Two syringes on a toy excavator each stand on an upright plate that is too weak in the neck. Design one backing piece to suit both (3,000 a year).

From the nozzle axis, measured downwards on the plate's rear face:
- The plate is 3 mm thick. Its head has a 10 mm radius, its neck is 11 mm wide, and it is held at 19 mm between two side plates. These are 18 mm apart in one place and 11 mm in the other, and the space between them is free to 35 mm.
- A hose fitting leaves the plate here. It has a 6.7 mm hub and a flat wing to each side, 13 mm across in all and 1.5 mm thick, lying crosswise right behind the plate. It is put in last, from behind, and has two lugs at its mouth, one above and one below, 7.8 mm across in all.

The syringe pushes the plate backwards with up to 45 N. If the fitting turns, it unlocks and leaks.

One 3 mm layer of MDF, glued on with PVA, doubles the neck to 11 × 6 mm. The bending stress at the fixing falls from 855 / 16.5 = 52 MPa to 855 / 66 = 13 MPa, which the board can bear.

The layer is 11 mm wide, so it enters the narrower of the two gaps, and it runs to 33 mm below the axis. That puts 14 mm of it beyond the fixing line, where the moment passes into the side plates. Towards the top it widens with the plate's head, through 3 mm fillets.

The upper edge does the second job. It is cut straight, 1.2 mm below the axis, so it lies 0.45 mm under the wings. They can turn only about 4° before one of them meets it. A notch of 4 mm radius clears the hub, and lets the lower lug past with 0.1 mm to spare as the fitting goes in.

It is a flat outline, so the laser cuts it with the rest of the board.

CAD program (OpenSCAD, mm):

```openscad
// Mount doubler. Origin on the nozzle axis, at the layer's mid-thickness; -x points down the plate, whose rear face is at z = -T / 2.

$fn = 96;
eps = 0.01;

T = 3;
STICK_GAP = 11;
MOUNT_OFFSET = 19;
MOUNT_RING_R = 10;
MOUNT_NECK = STICK_GAP;
// a second layer behind each neck; its top edge keeps the fitting's wings from turning
DOUBLER_HEEL = 14;
DOUBLER_TOP = 1.2;
DOUBLER_NOTCH = 8;

// The upper part of a syringe mount. Origin at the nozzle.
module ring_on_neck(length) {
    // fillets where the neck meets the ring
    offset(r = -T) offset(delta = T) {
        translate([-length, -MOUNT_NECK / 2]) square([length, MOUNT_NECK]);
        circle(MOUNT_RING_R);
    }
}

module doubler() {
    linear_extrude(T, center = true)
        difference() {
            ring_on_neck(MOUNT_OFFSET + DOUBLER_HEEL);
            circle(DOUBLER_NOTCH / 2);
            translate([-DOUBLER_TOP, -MOUNT_RING_R - eps])
                square(2 * (MOUNT_RING_R + eps));
        }
}

doubler();
```
